Background: the swing of a pillar-mounted arm is limited by stops on a 500 mm disc. This part holds the disc round the shoulder bearing. Heights are from the bearing's mounting face.
- Below: four spacers, 22 mm across, end at 18 mm. They stand on a 204 mm circle, on the bearing's centre lines; M12 screws pass through disc, part and spacers.
- Above: the 10 mm disc, with twelve 6.6 mm holes evenly on a 280 mm circle, the first in line with a spacer. Its top must stay below 42 mm.
- Inside: the square bearing housing measures 175 mm. Its M16 screws stand on a 143 mm square, with 30 mm washers, and must be reachable from above.
- Load: an operator pushing against a stop gives 4.4 kN along the disc, 215 mm from the upright axis, or 945 N m about it.
- Dry hall; 60 a year.

The part is a flat ring, so it is laser-cut from 10 mm S235, then drilled and tapped, and zinc plated.

A square window of 180 mm leaves 2.5 mm round the bearing housing and opens the way to its screws. It also stops 1 mm short of the 22 mm spacers, which therefore bear on their full faces.

The outside is 300 mm, which leaves 7 mm of steel beyond the M6 threads. Ten millimetres of thickness gives those threads 1.7 diameters, and puts the disc's top at 38 mm.

The stop's torque and its direct force add up at the worst screw: 945 / (12 x 0.14) + 4,400 / 12 = 930 N on an M6, and 945 / (4 x 0.102) + 4,400 / 4 = 3.4 kN at an M12.

CAD program (build123d, mm):

```python
"""Disc carrier. z = 0 is its underside, 18 mm above the bearing's mounting face."""

from math import cos, radians, sin
from build123d import *

CLEAR = {4: 4.5, 5: 5.5, 6: 6.6, 8: 9, 10: 11, 12: 13.5, 16: 17.5}
DISC_T = 10
DISC_WINDOW = 180
WINDOW_R = 15
DISC_CARRIER_D = 300
DISC_POST_CIRCLE, DISC_SCREW_CIRCLE, DISC_SCREWS = 204, 280, 12


def polar(r, angle):
    return r * cos(radians(angle)), r * sin(radians(angle))


def circle_of(d, count, start=0):
    return [polar(d / 2, start + 360 * k / count) for k in range(count)]


DISC_POSTS, DISC_RING = circle_of(DISC_POST_CIRCLE, 4), circle_of(DISC_SCREW_CIRCLE, DISC_SCREWS)


def holes(d, points, depth=None):
    with Locations(*points):
        Hole(d / 2, depth)


with BuildPart() as piece:
    with BuildSketch():
        Circle(DISC_CARRIER_D / 2)
        RectangleRounded(DISC_WINDOW, DISC_WINDOW, WINDOW_R, mode=Mode.SUBTRACT)
    extrude(amount=DISC_T)
    holes(CLEAR[12], DISC_POSTS)
    holes(6, DISC_RING)

result = piece.part
```
